A small servo motor hangs in a window of a robot's fork and drives the wrist by a toothed belt. The part mounts the motor on the fork's face and lets the belt be tightened by shifting the motor about 2 mm either way. Origin is the motor's shaft, x toward the driven pulley. The motor has a 50 mm pilot 3 mm high and four 4.5 mm holes on a 70 mm circle; its flange lies level with the fork's face. The window is 63 mm wide and runs from x = −42 to 34. The fork has M5 threads at x = −8 and 22, y = ±37.5. A fixed block with a 4.5 mm hole for a tightening screw stands at x = −48, the hole 4 mm above the face. A guard's inner wall curves round at 44 mm radius about x = −15. Belt pull at peak is about 90 N. Needed: 200 a year.

The part bridges the window and must stay flat under a modest belt pull. An 8 mm plate of 6061-T6 does that, and milling gives the pilot's seat, the slots and the outline.

The 50 mm bore centres the motor, and four M4 threads hold it from behind. The fork's M5 screws pass through slots 5.5 mm wide with 4 mm of travel, which gives the 2 mm either way.

To tighten the belt, a screw through the fixed block pulls on an M4 thread in the plate's rear edge. At 8 mm thickness that thread sits in mid-plate, 4 mm up, in line with the block's hole. The plate is 86 mm wide to reach past the window. Its two rear corners are cut off; left square they would lie 46.6 mm from the guard's centre and hit its wall.

The model, in OpenSCAD:

```openscad
/* Motor plate. */

$fn = 96;
eps = 0.01;

CLEAR_M5 = 5.5;

// J5 servo
PILOT = 50;
PCD = 70;
SCREW = 4;

MOTOR_PLATE = [[-33, -24, 0], [-14, -43, 8], [34, -43, 6], [34, 43, 6], [-14, 43, 8], [-33, 24, 0]];  // about the motor's axis
MOTOR_PLATE_T = 8;
MOTOR_PLATE_SLOTS = [for (x = [-8, 22], y = [37.5, -37.5]) [x, y]];
SLOT_L = 4;

LEAD = 0.5;
SIDE_TAP = 4;
SIDE_TAP_DEPTH = 10;

function xy(p) = [p[0], p[1]];
function unit(v) = v / norm(v);

// The points of one corner (x, y, radius), on an anticlockwise outline.
function corner(before, here, after, steps = 24) =
    let (
        p = xy(here),
        r = here[2],
        a = unit(xy(before) - p),
        b = unit(xy(after) - p),
        half = acos(a * b) / 2,
        centre = p + unit(a + b) * r / sin(half),
        start = atan2(-a[1], -a[0]) - 90,
        turn = 180 - 2 * half
    )
    r == 0 ? [p] : [
        for (k = [0 : steps])
            let (angle = start + turn * k / steps)
            centre + r * [cos(angle), sin(angle)]
    ];

// A face through corners (x, y, radius).
module outline(points) {
    n = len(points);
    polygon([
        for (i = [0 : n - 1])
            each corner(points[(i + n - 1) % n], points[i], points[(i + 1) % n])
    ]);
}

// A seat through the plate, with its lead-in at the top.
module bored(d, lead) {
    translate([0, 0, -eps])
        cylinder(d = d, h = MOTOR_PLATE_T + 2 * eps, $fn = 192);
    translate([0, 0, MOTOR_PLATE_T - lead])
        cylinder(r1 = d / 2, r2 = d / 2 + lead + eps, h = lead + eps, $fn = 192);
}

module slot(length, d) {
    translate([0, 0, -eps])
        linear_extrude(MOTOR_PLATE_T + 2 * eps)
            hull()
                for (s = [1, -1])
                    translate([s * length / 2, 0])
                        circle(d = d);
}

module servo_screws() {
    for (k = [0 : 3])
        rotate([0, 0, 45 + 90 * k])
            translate([PCD / 2, 0, -eps])
                cylinder(d = SCREW, h = MOTOR_PLATE_T + 2 * eps);
}

difference() {
    linear_extrude(MOTOR_PLATE_T)
        outline(MOTOR_PLATE);

    bored(PILOT, LEAD);

    for (spot = MOTOR_PLATE_SLOTS)
        translate(spot)
            slot(SLOT_L, CLEAR_M5);

    servo_screws();

    // The side's thread opens into the pilot's seat.
    translate([MOTOR_PLATE[0][0] - eps, 0, MOTOR_PLATE_T / 2])
        rotate([0, 90, 0])
            cylinder(d = SIDE_TAP, h = SIDE_TAP_DEPTH + eps);
}
```
